Inside each middle connector of a finger's air chain, one piece must join two silicone bellows and pass the air on. Eight a glove, 160,000 a year.

Datum: the air axis, with x = 0 and 16 at the connector's end faces. The two bellows are alike here: neck bore 8.8 mm, wall 0.8 mm, ending in a collar 11 mm across and 2 mm long. Each collar should sit from 1.6 to 3.6 mm inside its end face. The end walls are 1.2 mm thick and close round the necks at 10.3 mm; the room between them is 11.9 mm wide.

Below, a plastic seat has a slot of 3.8 × 1.4 mm along x, centred at x = 8, from 8 to 9.5 mm under the axis, with cloth at its bottom. The seat's two hooks stand beside the piece from x = 5 to 11, 9.7 mm apart, and reach up to 1.3 mm under the axis. Use the slot to locate the piece. Pressure runs from -60 to 140 kPa. Necks are pushed on by hand before the connector is closed, and must seal without glue.

The collar's own stretch holds the neck in place and seals low pressure. A bead of 9.6 mm, 1.8 to 3 mm inside each end face, widens the 8.8 mm bore by 9%. Halfway through the collar's wall that is 7%, so silicone of 2 MPa (about 45 Shore A) grips the bead with 2 MPa × 0.07 × 1.0 mm / 4.8 mm, or about 30 kPa. Air at 140 kPa would lift it. A stop of 10.6 mm begins at 3.9 mm, so whoever pushes the neck on feels when the collar is over its bead.

Outside the bead, a nose of 9.1 mm supports the neck under the end wall. It stretches the neck's wall from 0.8 to 0.78 mm, the gap there is 0.6 mm, and this squeeze of 0.18 mm, or 23%, has to seal the 140 kPa. With 0.05 mm more gap and 0.05 mm less wall, 0.08 mm of it is left: 11%, which still presses with about 0.3 MPa. A nose of 8.9 mm would start with only 0.09 mm of squeeze. The same deviations would use it up, and the joint would leak. The nose tapers to 8 mm at its tip, to start the neck.

The bore is 6 mm, which leaves 1 mm of wall in the 8 mm stem. A fin 1.2 mm thick stands in the seat's slot, centres the beads between the end walls and stops rotation. It ends 0.4 mm above the cloth.

It is acetal, injection moulded and parted along the axis, so that beads and stops come free; two pins meet in the bore.

The part in build123d (millimetres):

```python
"""Nipple."""

from build123d import *

LINK_L = 16
AXIS_H = 9.5  # of the air passage over the cloth
BEAD_D = 9.6
BEAD_X = (1.8, 3)
NOSE_D, NOSE_X = 9.1, (-1.2, -0.1, 1.3)  # the jaws seal a neck by pressing it on the nipple's nose: its tip, and the ends of its straight part
STEM_D, STOP_D, STOP_X, NIPPLE_BORE = 8, 10.6, (3.9, 4.8), 6
KEEL_L, KEEL_T, KEEL_FOOT = (4, 3), 1.2, 0.4  # of a nipple: length at root and tip; thickness; its tip over the cloth


def outline(corners):
    """A flat face through corners (x, y, radius)."""
    with BuildSketch(mode=Mode.PRIVATE) as sketch:
        Polygon(*[c[:2] for c in corners], align=None)
        for x, y, radius in corners:
            if radius:
                fillet(sketch.vertices().sort_by_distance((x, y, 0))[0], radius)
    face = sketch.sketch.face()
    return face if face.normal_at().Z > 0 else -face


def turned(profile):
    """A profile of (x, radius) turned about X; a third number rounds that corner."""
    return Solid.revolve(outline([(*corner, 0)[:3] for corner in profile]), 360, Axis.X)


def spigot():
    """The profile of a nipple's front end, from its stop to its tip."""
    nose, bead, stem = NOSE_D / 2, BEAD_D / 2, STEM_D / 2
    corners = [(STOP_X[1], stem, 0), (STOP_X[1], STOP_D / 2, 0), (STOP_X[0], STOP_D / 2, 0), (STOP_X[0], nose, 0),
               (BEAD_X[1], bead, 0.3), (BEAD_X[0], bead, 0.3), (NOSE_X[2], nose, 0.3), (NOSE_X[1], nose, 0),
               (NOSE_X[0], stem, 0), (NOSE_X[0], NIPPLE_BORE / 2 + 0.15, 0)]
    return [(LINK_L - x, r, radius) for x, r, radius in corners]


def keel():
    """It stands in the seat's slot, where it centres the beads between the jaws and keeps the nipple from turning."""
    edge = [(KEEL_L[0] / 2, 0.5 - STEM_D / 2, 0), (KEEL_L[1] / 2, KEEL_FOOT - AXIS_H, 0.5)]
    blade = outline([(LINK_L / 2 + x, z, r) for x, z, r in edge + [(-x, z, r) for x, z, r in edge[::-1]]])
    return Solid.extrude(Plane.XZ.offset(-KEEL_T / 2) * blade, (0, -KEEL_T, 0))


front = spigot()
with BuildPart() as part:
    add(turned([(LINK_L - x, r, radius) for x, r, radius in front[::-1]] + front + [(LINK_L / 2, NIPPLE_BORE / 2)]))
    add(keel())

result = part.part
```
